Two springs and a magnet sit in open bores in the front of a swinging thumb bracket, and something has to shut them in. The space between the bracket's face and the fixed aluminium lug ahead is 1.5 mm, with the bracket's 0.1 mm of play left at its rear, and the bracket turns against that lug. Positions are from the swing axis, where a 4 mm shaft passes. The springs, 3.9 mm across, are at 9 and 13.7 mm radius, at −12 degrees. Each presses a detent ball with 30 N when the ball is seated, and with 41 N when a swing has pushed it 0.74 mm back out of its seat. The 3 mm magnet is at 12 mm and −32 degrees; a reed switch beyond the lug must sense it. M2 threads for countersunk screws with 4.5 mm heads are at (11.7, 1) and (4.4, −3.8) mm. A fixed 2.5 mm pin at 7.5 mm radius sweeps from 35 to 103 degrees past the bracket. Nothing may reach beyond 17.4 mm. 800 a year.

The part is both a lid and a thrust face. Phosphor bronze slides well on the aluminium lug and is not magnetic, so the reed switch still sees the magnet. A flat piece 1.5 mm thick, laser cut from sheet, fills the space.

The outline covers the springs and magnet and ends at 17 mm radius. Round the shaft it is only 5 mm in radius, so the fixed pin, whose near side is at 6.25 mm, passes outside it. A hollow of 1.8 mm radius clears the pin at the 35 degree end.

The screws must hold 82 N of spring force, with both balls out of their seats, without touching the lug. Their countersinks are 4.7 mm wide for 4.5 mm heads, which sets them 0.1 mm below the surface. The shaft hole is 4.3 mm, so the bracket's own bore does the locating.

The part in build123d (millimetres):

```python
"""Spring cover. It shuts the detent springs and the magnet into the bracket, and is its thrust face on the front lug; bronze lets the magnet's field pass"""

import math
from build123d import *

SWING_STOP_R = 7.5
SWING_STOP_ANGLE = 35
DETENT_RADII = (9, 13.7)
TAIL_ANGLE = -12
TAIL_R = 3.3
SPRING_COVER_T, SPRING_COVER_BORE, TAIL_SCREWS, TAIL_SCREW_R = 1.5, 4.3, [(11.7, 1), (4.4, -3.8)], 3
SUNK_CLEAR = 2.2
SUNK_MOUTH = 4.7
MAGNET_R = 12
MAGNET_ANGLE = -32


def polar(r, angle):
    return r * math.cos(math.radians(angle)), r * math.sin(math.radians(angle))


def bearing_of(a, b):
    return math.degrees(math.atan2(b[1] - a[1], b[0] - a[0]))


def outline(corners, inset=0.0):
    """A face like a belt drawn anticlockwise round sharp corners (x, y) and rounds (x, y, radius; negative for a hollow)."""
    rounds = [(Vector(c[:2]), c[2] if len(c) > 2 else 0) for c in corners]
    normals = [bearing_of(tuple(a), tuple(b)) - math.degrees(math.acos((r - s) / (b - a).length)) for (a, r), (b, s) in zip(rounds, rounds[1:] + rounds[:1])]
    spots = []
    for (centre, r), before, after in zip(rounds, normals[-1:] + normals, normals):
        if r:
            sweep = (after - before) % math.copysign(360, r)
            spots.append([centre + Vector(polar(r - inset, before + sweep * k / 2)) for k in range(3)])
        else:
            m, n = Vector(polar(1, before)), Vector(polar(1, after))
            spots.append([centre - (m + n) * (inset / (1 + m.dot(n)))])
    edges = []
    for here, following in zip(spots, spots[1:] + spots[:1]):
        edges += [Edge.make_three_point_arc(*here)] if len(here) == 3 else []
        edges.append(Edge.make_line(here[-1], following[0]))
    return Face(Wire(edges))


SWING_STOP = polar(SWING_STOP_R, SWING_STOP_ANGLE)
TAIL_ROUNDS = [(0, 0, 5), (*polar(MAGNET_R, MAGNET_ANGLE), 2.6), (*polar(DETENT_RADII[1], TAIL_ANGLE), TAIL_R), (*TAIL_SCREWS[0], TAIL_SCREW_R)]
SPRING_COVER_EDGE = [*TAIL_ROUNDS, (*SWING_STOP, -1.8)]

with BuildPart() as cover:
    with BuildSketch():
        add(outline(SPRING_COVER_EDGE))
    extrude(amount=SPRING_COVER_T)
    Hole(SPRING_COVER_BORE / 2)
    with Locations([(*s, SPRING_COVER_T) for s in TAIL_SCREWS]):
        CounterSinkHole(SUNK_CLEAR / 2, SUNK_MOUTH / 2, counter_sink_angle=90)

result = cover.part
```
